Inside a humanoid's torso, two upright side walls need tying together at the back, and the electronics need something to hang on.

Heights are above the floor plate, widths from the middle. The walls are 8 mm thick, centred at ±89, with M4 threads in their rear edges at heights 21, 146, 221, 321 and 421. One arm held out sideways twists the frame with 37 N m.

To be carried:
- power board: M3 at ±65, heights 41 and 141
- controller, 220 g: M4 at ±45, heights 180 and 216
- computer, 870 g, vented at its back: M4 at ±37.5, heights 258.5 and 333.5
- two 60 mm fans, centred at ±36, height 394, M4 50 mm apart, blowing backward
- M4 posts for cables at +10, height 16, and at ±70, height 169; two cables pass backward just above the latter

Shell tabs, 4 mm thick and about 20 mm high, lie against the walls' outsides at heights 116 and 251. 40 a year.

Everything here lies in one plane, so a flat plate does it: 6 mm aluminium 6061-T6, cut by laser, with the small and tapped holes made in a jig. At 40 a year it needs no tool. The thickness gives the M4 threads one and a half diameters, so fans and posts need no nuts.

The plate is 194 × 429 mm and stands 1 mm above the floor plate. Ten screws into the walls' edges make it a shear panel, which stiffens the frame in the direction in which an arm held sideways twists it.

It overlaps the walls by 4 mm at each side. The shells' tabs pass there, so four notches, 28 mm high, let them through. Openings of 56 mm serve both fans and the computer's vent. Two slots, 22 × 40 mm, lie above the cable posts and are large enough for a plug. A 100 × 80 mm window behind the power board saves 0.13 kg.

The part in CadQuery (millimetres):

```python
"""Back wall. z is measured from the ground: the floor plate's top, from which the brief's heights count, is at z = 1034. The rear is toward +y."""

import cadquery as cq

CLEAR = {2: 2.4, 2.5: 2.9, 3: 3.4, 4: 4.5, 5: 5.5, 6: 6.6, 8: 9, 10: 11}  # ISO 273, medium


def grid(us, vs):
    return [(u, v) for u in us for v in vs]


def panel(width, height, radius):
    return cq.Sketch().rect(width, height).vertices().fillet(radius)


def shifted(points, centre):
    return [(centre[0] + u, centre[1] + v) for u, v in points]


CLIP_LOOP = (-10, 5.1)
FLOOR_Z = (1026, 1034)
WALL_X = (85, 93)
WALL_Y = 62
BACK_WALL = 6
BACK_SCREWS = (1055, 1180, 1255, 1355, 1455)
SHELL_TABS = (1150, 1285)
POWER_BOARD_Z = 1125
POWER_BOARD_HOLES = grid((-65, 65), (-50, 50))
CONTROLLER = (110, 56, 26), 1232, grid((-45, 45), (-18, 18))
COMPUTER = (110, 110, 72), 1330, grid((-37.5, 37.5), (-37.5, 37.5))  # VESA 75
FANS, FAN_HOLES = grid((-36, 36), [1428]), grid((-25, 25), (-25, 25))
RISER_POST = (-CLIP_LOOP[0], 1050)
TIE_POSTS = grid((-70, 70), [1203])
WALL_EDGES = (-sum(WALL_X) / 2, sum(WALL_X) / 2)

bottom, top = FLOOR_Z[1] + 1, 1464
tab_x = (WALL_X[1] - 1 + 110) / 2
mount_holes = [hole for _, z, holes in (CONTROLLER, COMPUTER) for hole in shifted(holes, (0, z))]
fan_screws = [hole for fan in FANS for hole in shifted(FAN_HOLES, fan)]

# drawn on the front face, whose normal is -y
wall = (
    cq.Workplane("XZ", origin=(0, WALL_Y, 0))
    .pushPoints([(0, (bottom + top) / 2)])
    .placeSketch(panel(2 * (WALL_X[1] + 4), top - bottom, 4))
    .extrude(-BACK_WALL)
    # for the back shell's tabs
    .pushPoints(grid((-tab_x, tab_x), SHELL_TABS))
    .placeSketch(panel(110 - (WALL_X[1] - 1), 28, 3))
    .cutBlind(-BACK_WALL)
    .pushPoints(grid(WALL_EDGES, BACK_SCREWS) + mount_holes)
    .hole(CLEAR[4])
    .pushPoints(shifted(POWER_BOARD_HOLES, (0, POWER_BOARD_Z)))
    .hole(3)
    .pushPoints(FANS + [(0, COMPUTER[1])])
    .hole(56)
    .pushPoints(fan_screws + [RISER_POST, *TIE_POSTS])
    .hole(4)
    .pushPoints([(0, POWER_BOARD_Z)])
    .placeSketch(panel(100, 80, 12))
    .cutBlind(-BACK_WALL)
    # for the outside cables
    .pushPoints(shifted(TIE_POSTS, (0, 24)))
    .placeSketch(panel(22, 40, 6))
    .cutBlind(-BACK_WALL)
)

result = wall
```
